This is the turning lid of a drone's outrunner motor. It joins the magnet ring, shaft and propeller hub. Heights z are from the base of the fixed motor cup.

- Shaft: 11.04 mm neck, pressed in; its 14 mm head rests on top at z 48.
- Upper bearing's inner ring: 10 × 13.8 mm, top face at z 36; this part seats on it.
- Magnet ring: bore 85.6 mm, outside 88 mm, top at z 38; glued on. Its magnets line the bore up to z 33.
- Propeller hub: flat on z 48, four M3 screws at x ±11, y ±11 that reach 5.5 mm in.
- Fixed parts: winding up to z 36 and out to radius 38.6 mm; cup wall from radius 45.5 mm outward, up to z 41.
- Room: radius 50 mm.
- Air that has risen past the winding must get out here, helped by the rotation.
- 150 N thrust, 6 N m peak, 3,900 rpm.
- Spray and dust; 24,000 a year.

At 3,900 rpm the lid must be light, sound and true, and it should also pump air. I forge it in 6061-T6 with twelve vanes on its underside, then turn both sides so that bore, seat and magnet spigot run together.

The vanes start at z 37, 1 mm over the winding. A groove turned into the rim from z 40 to 44 breaks through between them and opens twelve windows, so no hole has to be milled. Below the groove only the vanes carry the magnet skirt. At the groove's 38.5 mm radius the peak torque is 6 / 0.0385 = 156 N, or 13 N a vane.

The upper rim ends 3 mm above the cup's wall. The middle is 6.5 mm thick, enough for the hub screws' 5.5 mm. A narrow nose reaches down to the bearing's inner ring and clears the outer one.

CAD program (FreeCAD, mm):

```python
"""Bell."""

import math
import FreeCAD as App
import Part
from FreeCAD import Vector

BELL_TOP = 48
STATOR_Z = 13
STATOR_H = 20
COIL_HEAD = 3
YOKE_D = 88
YOKE_BORE = 85.6
YOKE_TOP = 38
FAN_R, FAN_FROM, FAN_TO, VANES = 38.5, 40, 44, 12  # the groove in the bell's rim opens a window between each two vanes
BEARING_W = 6
BEARING_ZS = (3, 30)
SHAFT_NECK = 11
HUB_HOLES = [(x, y) for x in (-11, 11) for y in (-11, 11)]  # four M3 on a circle of 31


def tan(degrees):
    return math.tan(math.radians(degrees))


def oblong(x0, x1, y0, y1, corner=0):
    return [(x0, y0, corner), (x1, y0, corner), (x1, y1, corner), (x0, y1, corner)]


def outline(points, z=0):
    """A closed wire through corners (x, y) or (x, y, radius), at height z."""
    corners = []  # where each corner begins, its middle if it is round, and where it ends
    for before, p, after in zip(points[-1:] + points[:-1], points, points[1:] + points[:1]):
        tip = Vector(p[0], p[1], z)
        if len(p) < 3 or not p[2]:
            corners.append((tip, None, tip))
            continue
        u = (Vector(before[0], before[1], z) - tip).normalize()
        v = (Vector(after[0], after[1], z) - tip).normalize()
        half = u.getAngle(v) / 2
        reach = p[2] / math.tan(half)
        middle = tip + (u + v).normalize() * (p[2] / math.sin(half) - p[2])
        corners.append((tip + u * reach, middle, tip + v * reach))
    edges = []
    for (start, middle, end), following in zip(corners, corners[1:] + corners[:1]):
        if middle is not None:
            edges.append(Part.Arc(start, middle, end).toShape())
        edges.append(Part.LineSegment(end, following[0]).toShape())
    return Part.Wire(edges)


def turned(profile):
    """Revolves a profile of (r, z) about z."""
    face = Part.Face(outline(profile))
    face.rotate(Vector(0, 0, 0), Vector(1, 0, 0), 90)
    return face.revolve(Vector(0, 0, 0), Vector(0, 0, 1), 360)


BELL_NOSE, BELL_BOSS, BELL_R, BELL_SPIGOT = BEARING_ZS[1] + BEARING_W, 41.5, 46.5, YOKE_BORE / 2 - 0.03
BELL_HOLLOW = [(6.8, BELL_NOSE), (9, BELL_BOSS, 2), (20, BELL_BOSS, 2), (25, 45.5, 3), (39.4, 45.5, 1.5), (40.8, YOKE_TOP - 3)]
BELL_SKIRT = [(BELL_SPIGOT - 0.4, YOKE_TOP - 3), (BELL_SPIGOT, YOKE_TOP - 2.6), (BELL_SPIGOT, YOKE_TOP), (YOKE_D / 2, YOKE_TOP), (YOKE_D / 2, FAN_TO), (BELL_R, FAN_TO)]
BELL_RIM = [(BELL_R, BELL_TOP - 1.5), (BELL_R - 4.5, BELL_TOP)]


def fan_vanes():
    """They fling the air that has passed the winding out through the rim, and carry the skirt."""
    z0, z1 = STATOR_Z + STATOR_H + COIL_HEAD + 1, 46
    grow = (z1 - z0) * tan(5)
    foot = outline(oblong(25, 41, -1.3, 1.3, 1.2), z0)
    root = outline(oblong(25 - grow, 41 + grow, -1.3 - grow, 1.3 + grow, 1.2 + grow), z1)
    vane = Part.makeLoft([foot, root], True, True)
    return [vane.rotated(Vector(0, 0, 0), Vector(0, 0, 1), 360 * k / VANES) for k in range(VANES)]


bell = turned([(SHAFT_NECK / 2, BELL_NOSE), *BELL_HOLLOW, *BELL_SKIRT, *BELL_RIM, (SHAFT_NECK / 2 + 0.4, BELL_TOP), (SHAFT_NECK / 2, BELL_TOP - 0.4)])
bell = bell.multiFuse(fan_vanes()).removeSplitter()
bell = bell.cut(turned(oblong(FAN_R, BELL_R, FAN_FROM, FAN_TO))).removeSplitter()
for x, y in HUB_HOLES:
    bell = bell.cut(Part.makeCylinder(3 / 2, BELL_TOP - BELL_BOSS + 1, Vector(x, y, BELL_BOSS - 1)))

result = bell.removeSplitter()
Part.show(result)
```
